The battery of a hand vacuum goes in from below and needs a cover that opens only with a tool. Origin: middle of the pack's front lower edge; x aft, z up, mm.
- Pack: 47.5 long, 77.5 wide, 285 g, pressed down lightly by foam.
- Opening in the 2 mm floor: from x = -3.2; half-width 41.2 as far as x = 49.6, then 34.0 to the rear face at x = 60.5. The floor's inner face lies just below z = 0.
- The opening continues up the rear wall to z = 5.9. A seat there at x = 58.1 takes a 2.2 thread-forming screw at y = 21, z = 3.4.
- In its dock the vacuum stands partly on two rests, 6.2 across, at x = 23.5, y = ±38, with tops at z = -1.88. They meet this cover with 2 to 3 N each.
- Make 30,000 a year, to match the housing.

One screw is enough if the far edge hooks in. The door is an ABS moulding with two tongues in front and an upturned flange behind.

Its plate is 1.87 mm thick and fills the height from the pack's underside to the dock's rests, so its flat underside stands directly on them. In plan it is 81.8 mm wide and steps in to 67.4 mm toward the rear, following the opening. The tongues are each 14 mm wide and 1.4 mm thick. They reach 1.8 mm beyond the front edge and lie over the floor, so the front can't drop.

The rear flange rises 5.4 mm and carries the screw hole. A pad round the hole stands 0.17 mm proud, so the screw pulls on a defined spot. Low lips along both sides flank the pack with 0.5 mm of play. The mould parts on the inner face, and a core pin makes the screw hole.

The model, in CadQuery:

```python
"""Battery door. Hooked over the floor by two tongues and held by one screw in the rear face.

Drawn in the robot's coordinates, x aft and z up: the brief's origin lies at (76.5, 0, 26.3)."""

import math
import cadquery as cq

SIDES = (-1, 1)
BOSS = 6.2
SMALL_CLEAR = 2.4
LINER_SCREWS = [(x, s * 38) for x in (-12, 100) for s in SIDES]
VAC_REAR = 137
VAC_Z = 24
BATTERY, BATTERY_PLAY = (76.5, 124, -38.75, 38.75, 26.3, 57.3), 0.5  # twelve 2/3 A cells, upright in three staggered rows, with tabs, insulators and sleeve
DOOR_FRONT = 73.9
DOOR_CORNER = 125.5
DOOR_HALF = 40.9
DOOR_NECK = 33.7
DOOR_TOP = 31.7
DOOR_SEAT, DOOR_SCREW, DOOR_TONGUES = 134.6, (21, 29.7), (-18, 18)


def slope(angle):
    return math.tan(math.radians(angle))


def both(half):
    """A symmetric outline from its half at +y."""
    return [*half, *((x, -y) for x, y in reversed(half) if y)]


def slab(x0, x1, y0, y1, z0, z1, draft=0.0):
    return (
        cq.Workplane("XY", origin=((x0 + x1) / 2, (y0 + y1) / 2, z0))
        .rect(x1 - x0, y1 - y0)
        .extrude(z1 - z0, taper=draft)
    )


REST_Z = VAC_Z + (LINER_SCREWS[-1][1] - BOSS / 2) * slope(0.7) - 0.01  # top of the dock's four rests, of which the rear two meet this door
DOOR_LIP = 26.85

z0, z1, back = REST_Z + 0.01, BATTERY[4], VAC_REAR - 0.4

plate = (
    cq.Workplane("XY", origin=(0, 0, z0))
    .polyline(both([(DOOR_FRONT, DOOR_HALF), (DOOR_CORNER, DOOR_HALF), (DOOR_CORNER, DOOR_NECK), (back, DOOR_NECK)]))
    .close()
    .extrude(z1 - z0)
)
lip = slab(BATTERY[0] + 1, DOOR_CORNER, BATTERY[3] + BATTERY_PLAY, DOOR_HALF, z1, DOOR_LIP)
rear = slab(DOOR_SEAT + 0.15, back, -DOOR_NECK, DOOR_NECK, z1, DOOR_TOP, 0.5)
seat = slab(DOOR_SEAT - 0.02, back, DOOR_SCREW[0] - 2.5, DOOR_SCREW[0] + 2.5, z1, DOOR_TOP, 0.5)
screw_hole = (
    cq.Workplane("YZ", origin=(DOOR_SEAT - 1, 0, 0))
    .moveTo(*DOOR_SCREW)
    .circle(SMALL_CLEAR / 2)
    .extrude(back - DOOR_SEAT + 2)
)

part = plate.union(lip).union(lip.mirror("XZ")).union(rear).union(seat)
for y in DOOR_TONGUES:
    part = part.union(slab(DOOR_FRONT - 1.8, DOOR_FRONT + 1, y - 7, y + 7, z1, z1 + 1.4))

result = part.cut(screw_hole)
```
